Each pole of a breaker needs an iron path round its current strip, to pull an armature on a short circuit. Datum: pole centre, load end, back plate (x, y, z, mm).
- Strip: x −7.8 to 4.2, y 29–30.5; it bends toward larger y when hot. A side tab starts at z 54. Neither may be touched.
- Copper strap to stand on: 16 wide, top z 24, ends at y 25. A lug stands on it up to y 19.2, and a wall of the cover crosses above it at y 20.2–22.7, from z 26.5 up.
- Armature: 25 wide, ears' outer faces at x ±10.2, on a Ø2 x 26 pin at y 33.5, z 40. Pulled in, its face is at y 37.7, down to z 19.
- Rest pin, also Ø2 x 26: y 34.7, z 48.5. Both pins are stainless steel 304, non-magnetic.
- Return spring, 3 outside and 2.4 inside, at x 6.4, z 32.5; its fixed end is at y 27.5.
- Case walls: x ±13.1.
- Pull-in between 500 and 1,000 A; 180,000 a year.

The strip is a single turn, so the iron must surround it closely and offer long pole faces. A U of 2 mm soft steel DC01 does both: 25 wide outside, its back 1.5 behind the strip, and its nearer leg 2.7 from the strip's edge.

The edges of the legs are the pole faces. They lie at y 37.7 and reach down to z 19, as far as the armature. The top stops at z 52, 2 below the tab, since a touch there would let current by-pass the strip.

A 12 wide foot bends out from the back onto the strap, where it is brazed. A half-sheared peg, Ø2.1 x 0.7, centres the spring without another piece.

A progressive die makes the shape, nickel plated. Pin holes of 1.98 are drilled and reamed in line after bending and hold the pins by a press fit. The legs' inner faces leave 0.3 beside the ears. The pull-in current has to be confirmed by test.

The model, in build123d:

```python
"""Magnet yoke."""

from itertools import pairwise
from build123d import *

CUT = Mode.SUBTRACT
WIDTH = 104.8
SHELF = 22
STRAP_W = 12
STRAP_T = 2
TERMINAL = SHELF + STRAP_T
BEND_R = 1
MAGNET_W, MAGNET_T, MAGNET_BACK, MAGNET_Z, MAGNET_FOOT_Y = 25, 2, 25.5, (29, 52), 19.6
ARMATURE_PIVOT = Vector(33.5, 40)
ARMATURE_SWING = 14
POLE_FACE, POLE_L, ARMATURE_PIN_D, ARMATURE_SPRING_X, ARMATURE_SPRING_Z = 4.2, 21, 2, 6.4, 32.5  # meant to trip at 600 to 900 A, to be confirmed by test
ARMATURE_PIN_HOLE = ARMATURE_PIN_D - 0.02
SEAT_H = 0.7
ARMATURE_SEAT_D = 2.1


def turned(point, angle):
    return point.rotate(Axis.Z, angle)


ARMATURE_PINS = (ARMATURE_PIVOT, ARMATURE_PIVOT + turned(Vector(POLE_FACE - ARMATURE_PIN_D / 2, 8), ARMATURE_SWING))


def cross_holes(d, *centres, length=WIDTH):
    with Locations([(0, *tuple(centre)[:2]) for centre in centres]):
        Cylinder(d / 2, length, rotation=(0, 90, 0), mode=CUT)


def outline(points, corner, holes=()):
    """A side view with rounded corners, and holes as (centre, diameter)."""
    with BuildSketch(Plane.YZ) as side:
        Polygon(*points, align=None)
        fillet(side.vertices(), corner)
        for centre, d in holes:
            with Locations(centre):
                Circle(d / 2, mode=CUT)
    return side.sketch


def bent(plane, points, thickness, radius=BEND_R):
    """The section of a strip with square bends, from the corners of its middle line."""
    points = [Vector(point) for point in points]
    ways = [(b - a).normalized() * (thickness / 2) for a, b in pairwise(points)]
    mitres = [turned(way, 90) for way in (ways[0], *[a + b for a, b in pairwise(ways)], ways[-1])]
    with BuildSketch(plane) as section:
        Polygon(*[point + mitre * side for side in (-1, 1) for point, mitre in list(zip(points, mitres))[::-side]], align=None)
        for corner, (a, b) in zip(points[1:], pairwise(ways)):
            fillet(section.vertices().sort_by_distance(corner + b - a)[0], radius)
            fillet(section.vertices().sort_by_distance(corner + a - b)[0], radius + thickness)
    return section.sketch


def spring_seat(plane, d, thickness):
    """A half-sheared peg that stands on the plane."""
    with Locations(plane):
        Cylinder(d / 2, 2 * SEAT_H)
    with Locations(plane.offset(-thickness)):
        Cylinder(d / 2, 2 * SEAT_H, mode=CUT)


drilled = True

# The edges of its legs are the pole faces; they meet the armature only below the pivot.
x, back, (low, high) = (MAGNET_W - MAGNET_T) / 2, MAGNET_BACK + MAGNET_T / 2, MAGNET_Z
root, toe = back + 3, ARMATURE_PIVOT + Vector(POLE_FACE, -POLE_L)
with BuildPart() as magnet:
    extrude(bent(Plane.XY.offset(low), [(-x, root + 2), (-x, back), (x, back), (x, root + 2)], MAGNET_T), high - low)
    leg = outline([(root, toe.Y), toe, (toe.X, high), (root, high)], 1)
    for side in (-1, 1):
        extrude(Pos(side * x) * leg, MAGNET_T / 2, both=True)
    foot = [(MAGNET_FOOT_Y, TERMINAL + MAGNET_T / 2), (back, TERMINAL + MAGNET_T / 2), (back, low)]
    extrude(bent(Plane.YZ, foot, MAGNET_T), STRAP_W / 2, both=True)
    spring_seat(Plane((ARMATURE_SPRING_X, MAGNET_BACK + MAGNET_T, ARMATURE_SPRING_Z), z_dir=(0, 1, 0)), ARMATURE_SEAT_D, MAGNET_T)
    if drilled:
        cross_holes(ARMATURE_PIN_HOLE, *ARMATURE_PINS)

result = magnet.part
```
